- Two are needed on each robot, one on either side of the forearm: 2,000 a year.
- They keep fingers off a belt drive on one side and protect cables on the other.
- Datum: the wrist axis on the forearm's side face; x back along the forearm, z across it.
- The face's edge is the same on both sides: radius 38.5 about (0, 0), a straight rear end at x = 121 with half-height 43, long edges bowed at about 1,600.
- M3 threads, 7 deep, at (24, 34), (24, -34) and (115, 0).
- Belt side: a 22 mm pulley at (87, -22), 6.5 high, on a shaft that ends 7 high; both move 1.5 either way for tension; a shaft end at (0, 0), 6.5 high.
- Cable side: wires up to 5.5 high.
- The elbow's end face stands 2 mm behind the rear end.

Both faces have the same edge and the same threads, and these are symmetrical about the centreline. One symmetrical cover therefore serves both sides: turned over about the forearm's axis, it fits the other face. That means one mould for 2,000 ABS parts a year.

The cover is 10 mm high with a 2.2 mm wall and bevelled edges. The off-centre pulley and its shaft come nearest: about 1 mm is left under the bevel, and 0.8 mm over the shaft's end. That is tight, so the pulley's position has to be checked at assembly.

Instead of deep wells, each screw sits in a notch that opens to the nearest edge. The notch's floor is a 2.2 mm pad lying straight on the forearm, so short M3 x 8 screws do and no posts are needed. The rear wall leans by 2°, away from the elbow.

CAD program (FreeCAD, mm):

```python
"""Forearm cover. The origin is the wrist's centre: the forearm's side face lies at y = 46, and the cover rises from it along +y."""

import math
import FreeCAD as App
import Part
from FreeCAD import Vector

CABLE = Vector(0, 1, 0)

FOREARM_LENGTH = 210
CLEAR = {2: 2.4, 2.5: 2.9, 3: 3.4, 4: 4.5, 5: 5.5, 6: 6.6}
SEAM, SEAM_GAP = 88, 2  # the seam between forearm and elbow: its middle, ahead of the elbow's hinge, and its gap
BODY_HALF = 46  # half the width and half the height of elbow and forearm at the seam
FOREARM_END = FOREARM_LENGTH - SEAM - SEAM_GAP / 2
FOREARM = [(FOREARM_LENGTH - SEAM, 0, BODY_HALF, 1600), (0, 0, 41.5, 1600)]
FOREARM_SCREWS = [(24, 34), (24, -34), (115, 0)]
COVER_WALL = 2.2
BEVEL = [(BODY_HALF, 3), (51, 5.8), (56, 13)]
BEVEL_INSIDE = [(BODY_HALF, 5.3), (50, 7.6), (56 - COVER_WALL, 13)]
FOREARM_HEAD_SEAT = 48.2
HEAD_WELL = 8


def face_off(body, at, lean=0):
    """Takes away all that lies further along +x than at; a moulded end wall leans."""
    box = Part.makeBox(200, 900, 900, at - Vector(0, 450, 450))
    return body.cut(box.rotated(at, Vector(0, 0, 1), lean))


def flank(a, b):
    """The outward normals where the flank from circle a leaves it and where it meets circle b."""
    span = Vector(b[0] - a[0], 0, b[1] - a[1])
    way = math.atan2(span.z, span.x)
    if not a[3]:
        angle = way - math.acos((a[2] - b[2]) / span.Length)
        normal = Vector(math.cos(angle), 0, math.sin(angle))
        return normal, normal
    p, q = a[3] - a[2], a[3] - b[2]
    angle = way - math.acos((q * q - p * p - span.Length ** 2) / (2 * p * span.Length))
    normal = Vector(math.cos(angle), 0, math.sin(angle))
    return normal, (span + normal * p) * (1 / q)


def outline(chain, y=0.0, inset=0.0):
    """The side outline of a link of two circles at y, drawn in by inset."""
    normals = [flank(a, b) for a, b in zip(chain, chain[1:] + chain[:1])]
    edges = []
    for k, (x, z, r, bow) in enumerate(chain):
        x2, z2, r2, _ = chain[(k + 1) % len(chain)]
        centre, centre2 = Vector(x, y, z), Vector(x2, y, z2)
        arrive, (leave, meet) = normals[k - 1][1], normals[k]
        start, end = centre + leave * (r - inset), centre2 + meet * (r2 - inset)
        away = (centre - centre2).normalize()
        edges.append(Part.Arc(centre + arrive * (r - inset), centre + away * (r - inset), start).toShape())
        if bow:
            middle = centre - leave * (bow - r) + (leave + meet).normalize() * (bow - inset)
            edges.append(Part.Arc(start, middle, end).toShape())
        else:
            edges.append(Part.LineSegment(start, end).toShape())
    return Part.Wire(edges)


def crowned(chain, rows):
    """A body lofted through a link's outline at rows of (y, inset)."""
    return Part.makeLoft([outline(chain, y, inset) for y, inset in rows], True, False, False, 8)


def drafted(y0, y1, inset, angle):
    """Rows for a wall that leans in from y0 to y1."""
    return [(y0, inset), (y1, inset + abs(y1 - y0) * math.tan(math.radians(angle)))]


def plug(at, out, d, length, taper):
    """A round core from a point outward; taper narrows it on the way."""
    return Part.makeCone(d / 2, d / 2 - length * math.tan(math.radians(taper)), length, at, out)


def forearm_cover_body(wall=0.0):
    body = crowned(FOREARM, BEVEL_INSIDE if wall else BEVEL)
    body = face_off(body, Vector(FOREARM_END - wall, BODY_HALF, 0), 2)
    for x, z in FOREARM_SCREWS:  # each screw sits in a notch that opens to the nearest edge
        notch = [(x, z, HEAD_WELL / 2, 0), (x, z * 1.5, 7, 0) if z else (x + 17, z, 7, 0)]
        body = body.cut(crowned(notch, drafted(FOREARM_HEAD_SEAT - 2 * wall, 60, -wall, -3)))
        if not wall:
            body = body.cut(plug(Vector(x, BODY_HALF - 1, z), CABLE, CLEAR[3], 5, taper=-1))
    return body


outer = forearm_cover_body()
room = forearm_cover_body(COVER_WALL)

result = outer.cut(room)
Part.show(result)
```
